- Joins a fan motor's stator core to its aluminium flange; the shaft turns inside it. Datum: the flange's rear shoulder, z = 0, z toward the core.
- Flange: bore 14.5 mm JS7 from z = 0 to 22.8. Behind the shoulder is an 18.5 mm recess, 1.7 mm deep to a ball bearing whose inner ring turns.
- Core: bore 14 mm JS6, z = 22.8 to 52.8, bearing on the flange.
- Shaft: 8 mm.
- Load: 0.4 N m of motor torque, the stator's weight and part of the rotor's.
- The joint may reach 98 °C and must not loosen; aluminium grows about 10 µm per metre and kelvin more than steel.
- Fitted from the rear, in one stroke; 50,000 a year.

One press stroke has to make two tight joints, so the bushing is stepped. The front seat, 14.02 mm, passes freely through the flange's 14.5 mm bore and then grips the core. The rear seat, 14.53 mm, grips the flange. Each has a 1 mm lead-in. A 17.5 mm lip, 1.2 mm thick, stops the stroke, traps the flange and stays 0.5 mm off the bearing.

The flange's fit is the tighter one because of heat. At worst it is 0.015 mm tight. At 78 K above room temperature it loses 14.5 x 10⁻⁵ x 78 = 0.011 mm, so it still holds.

It is turned from free-cutting steel bar, and both seats are ground in one plunge so that they share an axis. The 10 mm bore leaves 1 mm round the shaft and 2 mm of wall at the front seat. The tube reaches z = 52, just inside the core's front face.

CAD program (build123d, mm):

```python
"""Stator bushing. z = 0 is the face of the lip that bears on the flange."""

from build123d import *

BUSHING_D, BUSHING_L, BUSHING_STEP_D, BUSHING_STEP_L = 14, 52, 14.5, 20  # the stack's seat passes freely through the flange's
BUSHING_FIT, BUSHING_BORE, BUSHING_LEAD, LIP_D, LIP_T = 0.02, 10, 1, 17.5, 1.2
BUSHING_STEP_FIT = 0.03  # tighter in the flange, whose aluminium grows away from the steel when it is warm


def bushing_seats(stock=0.0):
    """From the plain end to the lip: the stack's seat and the flange's, each behind a lead-in."""
    small, large = [d / 2 + stock for d in (BUSHING_D + BUSHING_FIT, BUSHING_STEP_D + BUSHING_STEP_FIT)]
    return [(2 * small - large, BUSHING_L), (small, BUSHING_L - BUSHING_LEAD), (small, BUSHING_STEP_L + BUSHING_LEAD), (large, BUSHING_STEP_L), (large, 0)]


profile = [*bushing_seats(), (LIP_D / 2, 0), (LIP_D / 2, -LIP_T), (BUSHING_BORE / 2, -LIP_T), (BUSHING_BORE / 2, BUSHING_L)]
rounds = ()

with BuildPart() as body:
    with BuildSketch(Plane.XZ) as section:
        Polygon(*profile, align=None)
        for corner, radius in rounds:
            fillet(section.vertices().sort_by_distance(corner)[0], radius)
    revolve(axis=Axis.Z)

result = body.part
```
